In an X-ray collimator, two blades slide toward each other on one miniature rail, driven by a single pinion between their racks. Both are 3 mm thick and sit on identical guide blocks. This part raises one blade, so that it passes over the other's rack.

- Guide block: top face 20 mm across the rail and 19 mm along it, with M3 threads 15 mm apart across and 10 mm apart along.
- Clearance between the blades: at least 0.8 mm.
- Beside the block: the back of the lower blade's rack passes 1 mm from the block's side, level with this part, and must not rub on it.
- The pinion is 8 mm wide and starts 0.5 mm below the block's top. The raised blade's teeth must stay within that width.
- M3 screws, 10 mm long, pass through the blade and into the block.
- Light load; dry and dark inside a closed case.
- 300 a year.

The two blades leave little choice of thickness. The lower one takes 3 mm and the gap at least 0.8, so the part must be 3.8 mm or more. The pinion ends 7.5 mm above the block and the raised blade takes 3 mm, so it may be 4.5 mm at most. Sheet of 4 mm is a stock size between the two. It gives 1 mm of clearance and keeps the teeth 0.5 mm inside the pinion's end.

I choose aluminium 5052, cut by laser. It is light on a moving blade, and the sheet is flat and even enough to be used as it comes.

The outline is 20 mm along the rail and 21 mm across it. It covers the block's top with half a millimetre over, so the blade is supported on the whole face. That leaves 0.5 mm to the lower blade's rack. The screw holes let the shim and the lower blade shift by 0.2 mm each, which could bring this down to 0.1, so the shim is pushed away from the rack before its screws are tightened. The lower blade can also turn in its holes, by 0.2 mm on a radius of 9 mm. With the blades closed, the far end of this part lies 60 mm from the middle of that blade's block, and there the rack would swing in by 1.3 mm and rub. So the lower blade is set with its rack parallel to the rail before its own screws are tightened. Then at least 0.5 mm remains, less what the laser cut and this setting are out. A 0.2 mm feeler must pass between shim and rack with the blades closed. Four 3.4 mm holes match the block's threads. Through blade and shim, 7 mm in all, the 10 mm screws still reach 3 mm into the block.

CAD program (build123d, mm):

```python
"""Blade shim."""

from collections import namedtuple
from build123d import *

CLEAR = {3: 3.4, 4: 4.5, 5: 5.5, 6: 6.6, 8: 9, 10: 11, 12: 13.5}  # ISO 273, medium
Rail = namedtuple("Rail", "wide high waist screw hole head sink top gap block_wide block_long steel_long along across deep")
RAIL_9 = Rail(9, 6.5, 7.4, 3, 3.5, 6, 3.5, 10, 2, 20, 29, 19, 10, 15, 4)


def grid(us, vs):
    return [(u, v) for u in us for v in vs]


def both(size, centre=0):
    return (centre - size, centre + size)


BLADE_LIFT = 4


def block_holes(rail, upright=False):
    return grid(both(rail.across / 2), both(rail.along / 2)) if upright else grid(both(rail.along / 2), both(rail.across / 2))


def pierce(points, d):
    """Round holes in a sketch."""
    with Locations(*points):
        Circle(d / 2, mode=Mode.SUBTRACT)


with BuildPart() as shim:
    with BuildSketch():
        RectangleRounded(20, 21, 2)
        pierce(block_holes(RAIL_9), CLEAR[3])
    extrude(amount=BLADE_LIFT)

result = shim.part
```
